In a hollow robot joint, leads pass through the middle while the motor's rotor spins round them at 800 rpm.

- The part turns with the joint's output, shields the leads and carries the output encoder disc at its rear end.
- Datum: rear face of the flexible gear's hub, 3 mm thick, 32 mm across, with a 16 mm hole. The thin diaphragm outside 32 mm must flex freely. A further 16 mm recess, 2.5 mm deep, lies in the output hub in front.
- Eight M5 screws on a 24 mm circle come from the front, with tips 6 mm behind the datum. They need threads there, and their clamping carries the joint's 120 Nm peak.
- Rotor bore: 11 mm, from 19 to 66.7 mm behind.
- Encoder disc: 10 mm bore, its rear face 72.1 mm behind.
- A fixed 7 mm bush enters the rear mouth.
- A seal needs a bare 10 mm diameter from 14.5 mm back.
- Grease nearby. 800 a year.

The screws need a nut and the leads need a tube, both centred on the gear's hub, so one turned piece does all of it.

The flange is 34 mm across and 6 mm thick, with eight M5 threads right through, which uses the screws' full 6 mm. Its front edge is rounded R1.4, so the flat ends at 31.2 mm, inside the 32 mm hub, and the diaphragm never bears on it. A 15.96 mm spigot, 5 mm long, passes through the gear's hub and 2 mm into the recess, and lines the two up.

Behind the flange the tube is 9.96 mm outside and 8 mm inside. It clears the spinning rotor by 0.52 mm and the fixed bush by 0.5 mm all round. It ends 72.1 mm back, where the disc is bonded on.

Stainless 303 turns well and holds M5 threads in 6 mm. With a wall of 1 mm, the long end is turned against a centre while still solid and drilled afterwards. The rear mouth is chamfered for the fixed bush, which keeps the leads off it. At the front mouth the leads come out and twist as the joint turns, and a sharp edge can chafe them, so its bore is rounded R0.5.

CAD program (build123d, mm):

```python
"""Large cable tube. The brief's datum, the rear face of the flexible gear's hub, lies at z = 12.5; +z points to the front."""

import math
from types import SimpleNamespace
from build123d import *

Z = Vector(0, 0, 1)
CUT = Mode.SUBTRACT
PITCH = {2: 0.4, 2.5: 0.45, 3: 0.5, 4: 0.7, 5: 0.8, 6: 1, 8: 1.25, 10: 1.5, 12: 1.75, 16: 2}
LEAD_IN = 0.4
SLIP = 0.04
BOARD_THICK = 1.6
BIG, SLIM = 42.5, 32.5  # radius of the large and the small joints
LARGE = SimpleNamespace(
    name="Large", skin=2 * BIG, band=33, out_edge=11.5, seat=75, collar=2, link_screw=(3, 8), link_angles=range(30, 360, 30), out_screws=6.8, in_screws=-17,
    gear=70, gear_pcd=62, gear_screw=(3, 40), gear_angles=range(15, 360, 30), spline=(-6, -13.5), cup=50.8, cup_floor=15.5, ratio=160, flex=(16, 32), clamp=(34, 1.4),
    roller=(35, 60, 10), seal=(40, 47, 4), spanner=(54.5, 2), nose=66, neck=58, floor=5, hub_screw=(5, 30), hub_pcd=24, hub_angles=range(0, 360, 45), pin=(27, 22.5), window=(14, 52),
    stator=(56, 31, 11, 17), seat_flange=3, brake=55, brake_long=10, brake_pcd=49, lead_pcd=48, board=58, board_screw=(2, 20), watts=100, rated=64, peak=120, speed=30)
SMALL = SimpleNamespace(
    name="Small", skin=2 * SLIM, band=26, out_edge=9.5, seat=55, collar=1.5, link_screw=(2.5, 6), link_angles=range(45, 360, 90), out_screws=5.4, in_screws=-13,
    gear=50, gear_pcd=44, gear_screw=(3, 30), gear_angles=range(22, 360, 45), spline=(-4.5, -10.5), cup=35.6, cup_floor=13, ratio=100, flex=(11, 23), clamp=(24.5, 1.2),
    roller=(25, 41, 8), seal=(30, 37, 4), spanner=(39.6, 1.5), nose=46, neck=40.5, floor=3, hub_screw=(4, 25), hub_pcd=17, hub_angles=range(0, 360, 60), pin=(18.5, 30), window=(7, 38),
    stator=(38, 24, 8, 12), seat_flange=2, brake=38, brake_long=8, brake_pcd=34, lead_pcd=32, board=44, board_screw=(2, 18), watts=45, rated=14, peak=36, speed=60)
BAND_WALL = 1.5
SLEEVE_PLAY = 1
SPLIT = 0.5
ROTOR_BEARING = (15, 21, 4)
CABLE_TUBE = (10, 8)
HUB_PILOT = 1
BRAKE_SEAT = 5
STANDOFF = 3
OUTPUT_DISC = (29.5, 1.2)
ENCODER_GAP = 1.3
LEAD_BUSH = (5.4, 7, 8)
LEAD_PLATE = (31, 1)
LEAD_GAP = 0.5
MOUTH_R = 0.5  # the leads twist over the tube's front mouth
for a in (LARGE, SMALL):
    a.in_edge = a.out_edge - a.band
    a.grip = a.skin - 2 * BAND_WALL
    a.sunk = (a.grip - SLEEVE_PLAY) / 2 - 0.25  # radius at which the link screws' heads lie
    a.roller_end = a.cup_floor + a.roller[2]
    a.nose_end = a.roller_end + a.seal[2] + 0.5
    a.floor_under = a.nose_end + SPLIT
    a.floor_top = a.floor_under + a.floor
    a.hub_end = a.floor_under + HUB_PILOT
    a.boss_top = a.floor_top + HUB_PILOT
    a.wall = a.spline[1] - 2 - ROTOR_BEARING[2]
    a.motor_end = a.wall - 1 - a.stator[3]
    a.brake_face = a.motor_end - BRAKE_SEAT
    a.brake_end = a.brake_face - a.brake_long
    a.board_face = a.brake_end - STANDOFF
    a.board_back = a.board_face - BOARD_THICK
    a.tube_end = a.board_back - ENCODER_GAP - OUTPUT_DISC[1]
    a.guide_back = a.tube_end - LEAD_GAP - LEAD_PLATE[1]
    a.sleeve_start = a.tube_end + LEAD_BUSH[2] - 2


def sin(angle):
    return math.sin(math.radians(angle))


def cos(angle):
    return math.cos(math.radians(angle))


def polar(diameter, angle, z=0):
    return Vector(diameter / 2 * cos(angle), diameter / 2 * sin(angle), z)


def half_section(points):
    """The half section of a round piece about Z, from (diameter, z) corners."""
    with BuildSketch(Plane.XZ, mode=Mode.PRIVATE) as section:
        with BuildLine():
            Polyline(*[(d / 2, z) for d, z in points], close=True)
        make_face()
    return section.sketch


def hole(at, along, d, depth, **more):
    """A drilled hole. tap: full thread depth, d being the thread; sink: countersink diameter; bore: (diameter, depth) of a counterbore; ream: a fit."""
    return dict(at=Vector(at), along=Vector(along), d=d, depth=depth, **more)


def tapped_through(at, along, size, thick, **more):
    return hole(at, along, size, thick + 1, tap=thick + 1, through=True, **more)


def drilling(h):
    """What a hole takes away."""
    core = h["d"] - h.get("pitch", PITCH.get(h["d"], 0)) if "tap" in h else h["d"]
    steps = [(0, -0.5)]
    if "bore" in h:
        steps += [(h["bore"][0], -0.5), h["bore"], (h["d"], h["bore"][1])]
    elif "sink" in h:
        steps += [(h["sink"], -0.5), (h["sink"], 0), (h["d"], (h["sink"] - h["d"]) / 2)]
    else:
        steps += [(h["d"], -0.5)]
    if h.get("tap", h["depth"]) < h["depth"]:
        steps += [(h["d"], h["tap"]), (core, h["tap"])]
    steps += [(steps[-1][0], h["depth"]), (0, h["depth"] + (0 if h.get("flat") else 0.3 * core))]
    return Plane(h["at"], z_dir=h["along"]) * Solid.revolve(half_section(steps).face(), 360, Axis.Z)


def drill(holes):
    if holes:
        add([drilling(h) for h in holes], mode=CUT)


def hub_circle(a, z):
    return [polar(a.hub_pcd, angle, z) for angle in a.hub_angles]


def cable_tube_profile(a):
    """Its flange is the hub screws' nut, and its spigot centres flexspline and hub."""
    outside, bore, under, pilot, top = CABLE_TUBE[0] - SLIP, CABLE_TUBE[1], a.cup_floor - 3, a.flex[0] - SLIP, a.cup_floor + 2
    return [(bore + 0.6, a.tube_end), (outside - 0.6, a.tube_end), (outside, a.tube_end + 0.3), (outside, under - 6), (a.clamp[0], under - 6), (a.clamp[0], under),
            (pilot, under), (pilot, top - LEAD_IN), (pilot - 2 * LEAD_IN, top), (bore, top), (bore, a.tube_end + 0.3)]


def cable_tube_holes(a):
    return [tapped_through(p, -Z, a.hub_screw[0], 6) for p in hub_circle(a, a.cup_floor - 3)]


a = LARGE

with BuildPart() as tube:
    revolve(half_section(cable_tube_profile(a)), Axis.Z)
    fillet(tube.edges().filter_by(GeomType.CIRCLE).group_by(SortBy.RADIUS)[-1].sort_by(Axis.Z)[-1], a.clamp[1])
    fillet(tube.edges().group_by(Axis.Z)[-1].sort_by(SortBy.RADIUS)[0], MOUTH_R)
    drill(cable_tube_holes(a))

result = tube.part
```
